- Turns a motor's rotation into the side-to-side stroke of a scrubbing mop.
- Stroke: about 5 mm in all, at 600 rpm.
- Motor shaft: 4 mm, with a flat 1.5 mm from its axis. Datum is the motor's face; the flat begins 4.4 mm ahead of it, and the shaft ends 10 mm ahead of it.
- The piece runs between two acetal jaws, about 12.3 mm apart at the shaft's height, which reach from 4.1 to 10.1 mm ahead of the datum.
- It pushes the jaws with 10 N in use, and up to 60 N if the mop jams.
- It must not creep along the shaft, and nothing may stand out of its running face.
- Nobody will lubricate it after assembly. The air is damp.
- 30,000 a year.

The rim rubs on the jaws at about 0.4 m/s for the product's whole life without service. Sintered bronze holds oil in its pores, and pressing gives the round, the offset and the flatted bore in one stroke.

The disc is 12 mm across, which leaves about 0.3 mm of play between the jaws. Its centre lies 2.5 mm off the shaft, half the stroke. On the thin side 1.5 mm of bronze remains outside the bore. It is 5.4 mm thick, so it fits within both the jaws' depth and the 5.6 mm of the shaft's flat.

The bore is 4.05 mm with a matching flat, which carries the torque. An M2.5 set screw only stops it from creeping. It enters through the thick side, where there are 7 mm between flat and rim. A screw 6 mm long then ends 1 mm under the running face. It needs a locking patch, because the load reverses 20 times a second and about two turns loose would bring it out to the jaws. That thread is tapped after sintering, because it lies across the pressing direction.

CAD program (build123d, mm):

```python
"""Eccentric. Its rear face is on z = 0, 4.4 ahead of the motor's face; z points to the shaft's end."""

import math
from build123d import *

DRAFT = 1.0
MOP_THROW = 2.5
ECCENTRIC_D = 12
ECCENTRIC_T = 5.4
ECCENTRIC_SCREW = (2.5, 6)
AXLE_D = 4
SHAFT_FLAT = 1.5


def rect(x0, x1, y0, y1, r=0):
    (x0, x1), (y0, y1) = sorted((x0, x1)), sorted((y0, y1))
    return outline((x0, y0, r), (x1, y0, r), (x1, y1, r), (x0, y1, r))


def outline(*corners):
    """A polygon through corners (x, y) or (x, y, radius)."""
    face = Face(Wire.make_polygon([c[:2] for c in corners]))
    for x, y, r in (c for c in corners if len(c) > 2 and c[2]):
        face = face.fillet_2d(r, [face.vertices().sort_by_distance((x, y, 0))[0]])
    return face


def disc(x, y, d):
    return Pos(x, y) * Face(Wire.make_circle(d / 2))


def prism(face, z0, z1, draft=DRAFT):
    """The outline at z0, narrowing by its draft toward z1."""
    solid = Solid.extrude(Pos(0, 0, z0) * face, (0, 0, z1 - z0))
    walls = [f for f in solid.faces() if abs(f.normal_at().Z) < 0.01]
    return solid.draft(walls, Plane((0, 0, z0), z_dir=(0, 0, z1 - z0)), draft) if draft else solid


def peg(x, y, d, z0, z1, draft=DRAFT):
    """A round post, d across at z0, narrowing by its draft toward z1."""
    height, base = abs(z1 - z0), Plane((x, y, z0), x_dir=(1, 0, 0), z_dir=(0, 0, z1 - z0))
    return Solid.make_cone(d / 2, d / 2 - height * math.tan(math.radians(draft)), height, base) if draft else Solid.make_cylinder(d / 2, height, base)


def pad(sketches, z0, z1, draft=DRAFT, mode=Mode.ADD):
    add([prism(f, z0, z1, draft) for s in (sketches if isinstance(sketches, list) else [sketches]) for f in s.faces()], mode=mode)


def pocket(sketches, z0, z1, draft=DRAFT):
    pad(sketches, z0, z1, draft, Mode.SUBTRACT)


def flatted(d, flat):
    """A round of d with a flat on +x."""
    return (disc(0, 0, d) & rect(-d, flat, -d, d)).face()


def eccentric_bore():
    return flatted(AXLE_D + 0.05, SHAFT_FLAT + 0.03)


# Drawn about the motor's shaft; its set screw lies 1 under the running face
with BuildPart() as eccentric:
    pad(disc(MOP_THROW, 0, ECCENTRIC_D), 0, ECCENTRIC_T, 0)
    pocket(eccentric_bore(), 0, ECCENTRIC_T, 0)
    add(Plane.YZ * peg(0, ECCENTRIC_T / 2, ECCENTRIC_SCREW[0], 0, ECCENTRIC_D, 0), mode=Mode.SUBTRACT)

result = eccentric.part
```
